This disc joins a robot's last reducer to its tool. Its front must be an ISO 9409-1-125-6-M10 face: 160 mm outside, an 80 mm H7 recess, six M10 threads and a 10 mm H7 dowel hole on a 125 mm circle.

Behind it is the reducer's output, 108 mm across. This has an 80 mm spigot 4 mm high, 12 M6 threads 12 mm deep on a 96 mm circle, and one 6 mm dowel. Round the output, 2 mm behind its face, lies the reducer's case, 140 mm across, which doesn't turn with the disc. The tool brings its own 80 mm spigot, 6 mm high. From the reducer's face to the tool face there are exactly 13 mm.

The tool weighs up to 80 kg, centred 300 mm in front. The drive can twist with 550 N m at peak. Spatter lands on it, and tools are changed often.

Only 13 mm of length is free, and the M10 threads need nearly all of it. In C45 steel they get 13 mm, 1.3 times their diameter, and survive repeated tool changes better than threads in aluminium. They are open behind, so a tool's screws may reach at most 13 mm in: past 15 mm they would jam against the reducer's case.

The 80 mm recess is bored right through. The reducer's spigot fills 4 mm from behind and the tool's 6 mm from the front, so one bore centres both and 3 mm stays free between them.

Twelve M6 screws hold the disc. Their heads are sunk 6.5 mm, just below the tool face, with 6.5 mm of steel under them. At 16 kN each and friction of 0.12, they hold 12 × 16,000 × 0.12 × 0.048 = 1,100 N m, twice the peak.

The disc is turned, then drilled, bored and tapped in one set-up, so both hole circles agree. A rim notch marks the axis' zero.

The model, in FreeCAD:

```python
"""Tool flange."""

import math
import FreeCAD as App
import Part
from FreeCAD import Vector

CLEARANCE = 6.6  # ISO 273
COUNTERBORE = 11


def drilled(face, spots, d, depth):
    return [Part.makeCylinder(d / 2, depth, Vector(x, y, face - depth)) for x, y in spots]


def seat(face, spots, d, depth):
    """An H7 bore with a lead-in chamfer."""
    lead_ins = [Part.makeCone(d / 2, d / 2 + LEAD_IN, LEAD_IN, Vector(x, y, face - LEAD_IN)) for x, y in spots]
    return drilled(face, spots, d, depth) + lead_ins


def zero_mark(face, inner, outer, depth=3):
    """A notch in a link's rim. At an axis' zero it lines up with the next link's, and one gauge enters both"""
    r = MARK / 2
    return [
        Part.makeCylinder(r, depth, Vector(inner + r, 0, face - depth)),
        Part.makeBox(outer - inner - r, MARK, depth, Vector(inner + r, -r, face - depth)),
    ]


def polar(radius, angle):
    return radius * math.cos(math.radians(angle)), radius * math.sin(math.radians(angle))


def circle_of(count, pitch_d, first=0):
    return [polar(pitch_d / 2, first + k * 360 / count) for k in range(count)]


FLANGE = 175
LEAD_IN = 0.5
PRESS = 0.02
MARK = 4
DOWEL = (6, 14)  # ISO 8734
J6_BASE = 116
J6_LENGTH = 46
TOOL_FLANGE_T = FLANGE - J6_BASE - J6_LENGTH
TOOL_D, TOOL_PILOT, TOOL_BOLTS, TOOL_DOWEL = 160, 80, circle_of(6, 125, 30), [polar(62.5, 0)]  # ISO 9409-1-125-6-M10: 160 h8, 80 H7, 10 H7
TOOL_FLANGE_HOLES = circle_of(12, 96, 15)
J6_CARRIER_DOWEL = [polar(48, 180)]

# The half section, its corners chamfered
inner, outer = TOOL_PILOT / 2, TOOL_D / 2
profile = [
    (inner + LEAD_IN, -TOOL_FLANGE_T),
    (outer - LEAD_IN, -TOOL_FLANGE_T),
    (outer, -TOOL_FLANGE_T + LEAD_IN),
    (outer, -LEAD_IN),
    (outer - LEAD_IN, 0),
    (inner + LEAD_IN, 0),
    (inner, -LEAD_IN),
    (inner, -TOOL_FLANGE_T + LEAD_IN),
]
points = [Vector(r, 0, z) for r, z in profile]
section = Part.Face(Part.makePolygon(points + points[:1]))
flange = section.revolve(Vector(0, 0, 0), Vector(0, 0, 1), 360)

TOOL_FLANGE_CUTS = (
    drilled(0, TOOL_FLANGE_HOLES, COUNTERBORE, 6.5)
    + drilled(-6.5, TOOL_FLANGE_HOLES, CLEARANCE, TOOL_FLANGE_T - 6.5)
    + drilled(0, TOOL_BOLTS, 10, TOOL_FLANGE_T)
    + seat(0, TOOL_DOWEL, 10, 10)
    + drilled(0, J6_CARRIER_DOWEL, DOWEL[0] + PRESS, TOOL_FLANGE_T + 1)
    + zero_mark(0, 73, 86)
)

result = flange.cut(TOOL_FLANGE_CUTS).removeSplitter()
Part.show(result)
```
